Each 10 to 100 µL pipette ships with one disposable 200 µL tip, so 50,000 a year. It is the only piece that touches the sample, and the user watches the liquid rise in it.

Depths are from the upper rim. The bore is the standard one: 5.2 mm at the rim, narrowing 0.07 mm per mm for 10 mm. The pipette's cone wedges in it, 4.75 mm across at 7 mm deep, and its nose ends at 10 mm. A filter projects to 11.5 mm; 200 µL must fit below that without wetting it.

The tip hangs in a rack hole of 5.8 mm while the pipette is pressed into it with up to 50 N. To drop it, a collar with a bore of 5.9 mm and an outside of 7.5 mm pushes on the rim, with 40 N at worst. It may be steamed at 121 °C.

Below the 10 mm socket the inside runs as one cone from 4.5 mm to a 0.5 mm orifice over 40 mm. Up to the filter that holds π × 38.5 / 3 × (2.175² + 2.175 × 0.25 + 0.25²) = 215 µL, enough for the 200 asked.

The wall is about 0.4 mm at the seat, thin enough to stretch over the cone's 0.04 mm of press, and 0.3 mm at the orifice. With that wall the rim would be only 6.0 mm across, a mere 0.05 mm a side beyond the ejector's bore. A 6.6 mm collar at the rim gives it a ledge of 6.9 mm², or 5.8 MPa at 40 N.

Six ribs under the collar end 10 mm below the rim and rest on the rack. They bear on about 6 × 0.38 × 0.5 = 1.14 mm². At 50 N that is 44 MPa, which may dent them and has to be tested.

Medical PP is clean, clear in thin walls and stands steam. It is injection moulded over one polished core that reaches the orifice.

The part in CadQuery (millimetres):

```python
"""Tip. Z runs up from the orifice at 0 to the upper rim at 50, so a depth d below the rim is at Z = 50 - d."""

import cadquery as cq

TIP_L, TIP_BORE, TIP_COLLAR_D, TIP_COLLAR_H, TAPER, TIP_WALL = 50, 5.2, 6.6, 10, 0.07, 0.4

shoulder, socket = TIP_L - TIP_COLLAR_H, (TIP_BORE - TAPER * TIP_COLLAR_H) / 2

ribs = (
    cq.Workplane("XY", origin=(0, 0, shoulder))
    .polarArray(TIP_COLLAR_D / 2 - 0.36, 0, 360, 6)
    .rect(0.68, 0.5)
    .extrude(TIP_COLLAR_H - 1)
)

tip = (
    cq.Workplane("XZ")
    .polyline([
        (0.25, 0),
        (0.55, 0),
        (socket + TIP_WALL, shoulder),
        (TIP_BORE / 2 + TIP_WALL - 0.05, TIP_L - 1.5),
        (TIP_COLLAR_D / 2, TIP_L - 1.2),
        (TIP_COLLAR_D / 2, TIP_L),
        (TIP_BORE / 2, TIP_L),
        (socket, shoulder),
    ])
    .close()
    .revolve(360, (0, 0), (0, 1))
    .union(ribs)
)

result = tip
```
